- Shaft of the motor that rolls a robot forearm. It drives a strain-wave gear at up to 1,500 rev/min with about 0.15 N m at peak.
- A fixed cable sleeve, 8.4 mm outside, runs through its whole length and must not touch.
- Datum: outer face of the first bearing; everything is measured along the axis from there.
- Two bearings 12 × 21 × 5 mm, at 0 to 5 and 20 to 25 mm.
- Motor rotor with a 15.02 mm bore at 7 to 15 mm, and encoder ring with the same bore at 17 to 19 mm. Both are glued on.
- Wave generator at 26.5 to 30 mm: 12.04 mm bore with a flat 5.42 mm from the axis. It is glued on too, which keeps it from sliding along the shaft.
- Dry, closed housing. 40 a year.

Everything on this shaft is concentric, so it is turned and drilled from one bar of 303 stainless. The bore is 9 mm, which leaves 0.3 mm all round the sleeve and a wall of 1.5 mm under the 12 mm bearings.

Between the bearings the shaft swells to a 14.98 mm collar, 15 mm long. Rotor and encoder ring slide over it from one end and are glued, and its two shoulders locate the bearings 20 mm apart. The bearing seats are 0.01 mm over size for a press fit.

Beyond the second bearing the shaft stays at 12 mm and ends at 30 mm, level with the wave generator. A milled flat, 5.4 mm from the axis, drives it. The wall there is 0.9 mm, which is ample for 0.15 N m: the edge force is only some tens of newtons. All ends are chamfered so that bearings start straight.

The part in FreeCAD (millimetres):

```python
"""Rotor shaft. Its axis is z; the datum, the outer face of the first bearing, lies at z = 9, and the wave generator's end is up."""

import FreeCAD as App
import Part
from FreeCAD import Vector

B6801 = (12, 21, 5)
SHAFT_BEARINGS = (9, 29)
SHAFT_FLAT = 5.4
GEAR_Z = 35


def turn(*profile):
    """Revolves corners (radius, z) about z."""
    points = [Vector(radius, 0, z) for radius, z in profile]
    face = Part.Face(Part.makePolygon(points + points[:1]))
    return face.revolve(Vector(0, 0, 0), Vector(0, 0, 1), 360)


low, high = SHAFT_BEARINGS
r, top, collar = B6801[0] / 2 + 0.005, GEAR_Z + 4, 7.49
part = turn((4.5, low + 0.3), (4.8, low), (r - 0.3, low), (r, low + 0.3), (r, low + B6801[2]), (collar - 0.3, low + B6801[2]), (collar, low + B6801[2] + 0.3), (collar, high - 0.3), (collar - 0.3, high), (r, high), (r, top - 0.3), (r - 0.3, top),
            (4.8, top), (4.5, top - 0.3))
flat = Part.makeBox(10 - SHAFT_FLAT, 20, top - GEAR_Z - 0.3, Vector(SHAFT_FLAT, -10, GEAR_Z + 0.3))  # drives the wave generator

result = part.cut(flat)
Part.show(result)
```
